A robot stands on a round steel riser whose gussets and cables must be hidden from foam dust, boots and brooms. Two equal pieces close the full circle; this is one of them.

- Datum: the floor, and the riser's vertical axis.
- It lies on the rims of two round plates, both 1,416 mm in diameter. One spans heights 0 to 20 mm, the other 535 to 560 mm.
- Each rim has M6 threads at 20°, 90° and 160° from the joint between the pieces, at heights of 10 and 550 mm.
- It must close the side from the floor to the top of the upper plate, and come off without lifting the robot.
- The whole may be at most 1,450 mm across.
- It carries no load but knocks.
- 200 a year.

The two plate rims already give the shape, so this is a skin: 2 mm DC01 sheet, laser-cut flat with its holes, rolled to 1,416 mm inside and painted. At 1,420 mm outside, and 1,424 mm over the strips at the seams, it stays within the room allowed. The sheet spans 515 mm between the rims, and its curve stiffens it against knocks. One half weighs about 20 kg (1.26 m² x 15.7 kg/m²), which two people can draw off sideways.

Each end stops 1 mm short of the half circle. The two pieces so leave 2 mm at each seam, and errors in rolled length do not make them butt. But between the rims a bare seam would be an open slit, 2 mm wide and 515 mm high, and foam dust would get through. So one end of each piece carries a strip of the same sheet, 30 mm wide and 560 mm high, spot-welded to the outside before painting. It covers the seam and laps 9 mm over the other piece; as the second piece is the first turned half round, both seams are closed. The bare ends are pressed in by hand to slide under the strips, so either piece still comes off sideways. The six holes are 7.5 mm for M6 screws. That gives 0.75 mm of play all round, for a rolled sheet that has to meet threads in two separately welded plates. Three screws in each rim draw it onto the plates. There are no flanges or folds, so cutting, rolling and one row of spot welds finish the form.

The part in CadQuery (millimetres):

```python
"""Drum half."""

import math
import cadquery as cq

RISER_H = 560

DRUM_D, DRUM_T, DRUM_SEAM, DRUM_SCREWS, DRUM_HOLE = 1420, 2, 2, (20, 90, 160), 7.5
STRIP_W, STRIP_PAST = 30, 10  # the strip over a seam: its width, and how far it reaches past the seam's middle
PLATE_T = 20
PLATE_D = DRUM_D - 2 * DRUM_T

DRUM_GAP = math.degrees(DRUM_SEAM / DRUM_D)
STRIP_START, STRIP_ARC = (math.degrees(2 * along / DRUM_D) for along in (-STRIP_PAST, STRIP_W))

sheet = (
    cq.Workplane("XZ")
    .moveTo(PLATE_D / 2, 0)
    .rect(DRUM_T, RISER_H, centered=False)
    .revolve(180 - 2 * DRUM_GAP, (0, 0, 0), (0, 1, 0))
    .rotate((0, 0, 0), (0, 0, 1), DRUM_GAP)
)

# spot-welded on; it laps over the other piece
strip = (
    cq.Workplane("XZ")
    .moveTo(DRUM_D / 2, 0)
    .rect(DRUM_T, RISER_H, centered=False)
    .revolve(STRIP_ARC, (0, 0, 0), (0, 1, 0))
    .rotate((0, 0, 0), (0, 0, 1), STRIP_START)
)

part = sheet.union(strip)

drills = (
    cq.Workplane("YZ", origin=(DRUM_D / 2, 0, 0))
    .pushPoints([(0, PLATE_T / 2), (0, RISER_H - PLATE_T / 2)])
    .circle(DRUM_HOLE / 2)
    .extrude(-(DRUM_T + 1))
)
for a in DRUM_SCREWS:
    part = part.cut(drills.rotate((0, 0, 0), (0, 0, 1), a))

result = part
```
